An inductive sensor looks through this cap, which closes the front of its steel barrel. We need 50,000 a year. Depths are from the barrel's rim.

- The rim is flat from 27.3 to 28.2 mm diameter. Inside it, a cone narrows to a 26.6 mm ring seat at 1.1 mm, which ends at 2.6 mm. A 25.0 mm bore follows, from 3.1 to 9 mm.
- An O-ring, 24.5 x 1 mm, seals cap to barrel.
- A ferrite core, 22 mm across and 8 mm long, must lie wholly ahead of the rim, behind 0.4 mm of epoxy. Every millimetre between core and target costs range.
- A nut with a 28.4 mm thread bore must slide over the cap.
- Epoxy, keyed in the barrel, later fills the inside. The cap must not come off if the fit relaxes.
- Hot high-pressure jets, -30 to +85 °C.

The field has to pass, so the cap is plastic. PPS with 40% glass stays stiff in hot water and is injection moulded.

The face is 1.2 mm thick; the epoxy and core behind it back it up against the jets. Face, epoxy and core take 9.6 mm, and the cap stands 12 mm proud, so the core ends 2.4 mm ahead of the steel. At 27.6 mm across, it leaves the nut 0.4 mm a side.

The skirt is 25.1 mm, 0.1 mm tight in the barrel: a strain of about 0.4%. It leaves the O-ring a gap of 0.75 mm. A step of 26.4 mm ahead of the ring pushes it past the barrel's cone.

Two ports, 4 x 1.4 mm, pierce the skirt behind the ring. Epoxy fills them and locks the cap in. The shoulder rests on only 0.15 mm of rim, so the cap is no stop for the work.

CAD program (build123d, mm):

```python
"""Sensing cap. z = 0 is the outside of its face, and the barrel's rim lies at z = 12."""

from math import radians, tan
from build123d import *

DRAFT_ANGLE = 0.75
DRAFT = tan(radians(DRAFT_ANGLE))
PRESS = 0.1                                   # plastic in steel, on the diameter
LEAD_IN, LEAD_IN_L = 0.2, 0.5                 # where a press fit starts
RING_GAP = 0.75
RING_LEAD_L = 1.1
SEAT_D = 25
SKIRT_D = SEAT_D + PRESS
CAP_SEAL_D = SKIRT_D + 2 * RING_GAP
CAP_D, CAP_OUT, CAP_EDGE_R = 27.6, 12, 0.4
CAP_FLOOR, CAP_ID, ROOT_R, SKIRT_L = 1.2, 22.8, 0.25, 8
STEP_D = CAP_SEAL_D - LEAD_IN                 # a step that pushes the O-ring past its cone
PORT_W, PORT_H, PORT_AT = 4, 1.4, 5           # two ports behind the O-ring that the resin fills: they lock the cap in
ON_BASE = (Align.CENTER, Align.CENTER, Align.MIN)


def section(*points):
    """A half section, from (diameter, z) corners, ready to revolve about z."""
    with BuildSketch(Plane.XZ) as sketch:
        with BuildLine():
            Polyline([(d / 2, z) for d, z in points], close=True)
        make_face()
    return sketch.sketch


def ring_edge(builder, d, z):
    """The circular edge nearest to that diameter and height."""
    return builder.edges().filter_by(GeomType.CIRCLE).sort_by_distance((d / 2, 0, z))[0]


def cap_room(z):
    """The cap's inside diameter at z."""
    return CAP_ID + 2 * DRAFT * (z - CAP_FLOOR)


def cap_ports(across):
    with BuildPart() as ports, Locations((0, 0, CAP_OUT + PORT_AT)):
        Box(across, PORT_W, PORT_H, align=ON_BASE)
    return ports.part


step, end, ports = CAP_OUT + RING_LEAD_L, CAP_OUT + SKIRT_L, cap_ports(CAP_D)
with BuildPart() as cap:
    revolve(section((0, 0), (CAP_D - 2 * DRAFT * CAP_OUT, 0), (CAP_D, CAP_OUT), (STEP_D, CAP_OUT), (STEP_D, step), (SKIRT_D, step),
                    (SKIRT_D, end - LEAD_IN_L), (SKIRT_D - LEAD_IN, end), (cap_room(end), end), (CAP_ID, CAP_FLOOR), (0, CAP_FLOOR)), Axis.Z)
    fillet(ring_edge(cap, CAP_D, 0), CAP_EDGE_R)
    fillet([ring_edge(cap, CAP_ID, CAP_FLOOR), ring_edge(cap, SKIRT_D, step)], ROOT_R)
    add(ports, mode=Mode.SUBTRACT)

result = cap.part
```
